Two of these carry a rope hoist under its trolley, one on each side of the trolley's hanging web. Datum: the hoist's flat top and the web's middle plane.
- Web: 10 mm thick, its lower edge 5 mm above the hoist.
- Two 15.8 mm pins cross the web, 35 mm either side of the hoist's middle and 30 mm up. They are drawn out to take the hoist down.
- The hoist has M10 threads 62 mm either side of its middle along the web, 29 mm out from the web's middle plane.
- The track is 100 mm above the hoist.
- The rope pulls up to 2.7 kN at the drive's peak, 65 mm from the hoist's middle and up to 15.5 mm off the web's plane. The worst pin hole then sees about 5.6 kN upward.
- 200 a year.

The part has to turn a flat bolted seat into an upright cheek, which is what a rolled angle already is. 50 × 40 × 8 mm is not a stock size, so I saw 160 mm lengths of 60 × 60 × 8 mm S235 angle and mill one leg down to 50 mm and the other to 40 mm. There is nothing to fold or weld.

The upright stands 0.25 mm off the web, close enough to guide it and free enough to slide on. A rolled leg may lean by 1 mm over its height, so each upright is first pressed square to within 0.2 mm. Its 16 mm holes are reamed, because the pins are drawn by hand. At the peak, 5.6 kN on 16 × 8 mm is 44 MPa of bearing pressure, with 12 mm of metal above the hole.

The 40 mm foot has 11 mm holes, 23.75 mm from its back edge, which leaves room for the screw heads beside the upright. Its bending at the outer screw is the highest stress in the part, and it sets the angle's thickness. At the peak that screw holds about 4.0 kN, 19.75 mm from the middle of the upright's thickness. That is 79 Nm on some 36 mm of the foot's length, or about 206 MPa, and S235 yields at 235 MPa. In a 6 mm angle the same pull would give 384 MPa. Even at 8 mm, that is still the place to look at after the load test. The pins have to span the thicker uprights, so I ask their designer for 27.5 mm between head and clip, 4 mm more than 6 mm angles would take. Zinc plating keeps the pin holes free of paint.

The model, in FreeCAD, without the pins:

```python
"""Hanger. z = 0 is the hoist's top; y = 0 is the upright's back, 5.25 mm off the web's middle plane."""

import FreeCAD as App
import Part
from FreeCAD import Vector

WEB_T = 10
HANGER_L, HANGER_H, HANGER_FOOT, HANGER_T = 160, 50, 40, 8  # a 6 mm foot would yield at the outer screw
HANGER_PIN_X, HANGER_PIN_Z, HANGER_PIN_D, HANGER_SCREW_X, HANGER_SCREW_Y = 35, 30, 16, 62, 29
CLEAR = {3: 3.4, 4: 4.5, 5: 5.5, 6: 6.6, 8: 9, 10: 11, 12: 13.5, 16: 18}
SIDES = (-1, 1)

Y = Vector(0, 1, 0)
Z = Vector(0, 0, 1)
HANGER_Y = WEB_T / 2 + 0.25

section = [(0, 0), (HANGER_FOOT, 0), (HANGER_FOOT, HANGER_T), (HANGER_T, HANGER_T), (HANGER_T, HANGER_H), (0, HANGER_H)]
points = [Vector(-HANGER_L / 2, y, z) for y, z in section]
angle = Part.Face(Part.makePolygon(points + points[:1])).extrude(Vector(HANGER_L, 0, 0))

holes = []
for s in SIDES:
    holes.append(Part.makeCylinder(HANGER_PIN_D / 2, HANGER_T, Vector(s * HANGER_PIN_X, 0, HANGER_PIN_Z), Y))
    holes.append(Part.makeCylinder(CLEAR[10] / 2, HANGER_T, Vector(s * HANGER_SCREW_X, HANGER_SCREW_Y - HANGER_Y, 0), Z))

result = angle.cut(holes)
Part.show(result)
```
